Our ball robot softens itself by pumping air into two small tanks. One block has to join the tanks' line to a solenoid valve, a pressure sensor, a relief valve and a check valve.

All five parts screw into G1/8 threads, have 14 mm hexagons and need 9 mm of thread depth. The valve's body is 18 mm across, the sensor's 16 mm. The four stand away from the mounting plate; the tank fitting must point along it, towards a tray.

The plate offers two M4 threads, 68 mm apart. Take the one nearer the tray as datum: the tray's edge is 23 mm beyond it and stands 4 mm above the plate, and a battery strap starts 19 mm beyond the other. The M4 × 12 screws should be reachable with all valves fitted.

Pressure is 8 bar. The block sits inside the sealed ball. Two a year.

With five ports on one volume, a single long hole does the job. The block is 97 × 32 × 28 mm, milled from 6061. An 8.8 mm passage, which is also the G1/8 tap drill size, is drilled 91 mm deep from the tray end and stops 6 mm short of the far one, so it needs no plug. Its mouth takes the tank fitting.

The passage lies 13 mm above the plate, so the fitting's hexagon clears the plate by almost 5 mm and the tray's edge by almost 1 mm. Four ports come down into it from the top at 22 mm pitch, which leaves nearly 6 mm between the hexagons' corners.

The screws stand in a row of their own, 15 mm beside the passage, where a key passes the valves. Their wells go down to a 4 mm seat, so short M4 × 12 screws reach the plate.

The block ends 2 mm from the tray and 11 mm from the strap. The thinnest wall round the passage is 6 mm, far more than 8 bar needs.

The part in build123d (millimetres):

```python
"""Air manifold.

The origin lies on the plate, under the mouth of the passage; y points to the tray, z away from the plate.
The datum thread is at (15, -21). The X and Y constants count from the robot's steering axis, here at (117, 15).
"""

from build123d import *

G18_D = 9.73
G18_CORE = 8.8
RIB_Y, RIB_SCREWS_X = (-36, -104), (-102, -154)
MANIFOLD_X, MANIFOLD_Y, MANIFOLD_H = (-128, -96), (-112, -15), 28
PASSAGE_X, PASSAGE_Z, PASSAGE_L, MANIFOLD_PORTS_Y = -117, 13, 91, (-34, -56, -78, -100)
COVER_SEAT = 4
THREAD = {3: (0.5, 2.5, 3.4, 6.2), 4: (0.7, 3.3, 4.5, 8), 5: (0.8, 4.2, 5.5, 9.5), 6: (1, 5, 6.6, 11), 8: (1.25, 6.8, 9, 14), 10: (1.5, 8.5, 11, 18)}
G18_DEPTH = 9


def screw_hole(size, counterbore_depth, depth=None):
    CounterBoreHole(THREAD[size][2] / 2, THREAD[size][3] / 2, counterbore_depth, depth)


with BuildPart() as manifold:
    with Locations((sum(MANIFOLD_X) / 2 - PASSAGE_X, 0)):
        Box(MANIFOLD_X[1] - MANIFOLD_X[0], MANIFOLD_Y[1] - MANIFOLD_Y[0], MANIFOLD_H, align=(Align.CENTER, Align.MAX, Align.MIN))
    with Locations(Plane(origin=(0, 0, PASSAGE_Z), z_dir=(0, 1, 0))):
        Hole(G18_CORE / 2, PASSAGE_L)
        Hole(G18_D / 2, G18_DEPTH)
    with Locations(*[(0, y - MANIFOLD_Y[1], MANIFOLD_H) for y in MANIFOLD_PORTS_Y]):
        Hole(G18_CORE / 2, MANIFOLD_H - PASSAGE_Z)
        Hole(G18_D / 2, G18_DEPTH)
    with Locations(*[(RIB_SCREWS_X[0] - PASSAGE_X, y - MANIFOLD_Y[1], MANIFOLD_H) for y in RIB_Y]):
        screw_hole(4, MANIFOLD_H - COVER_SEAT)

result = manifold.part
```
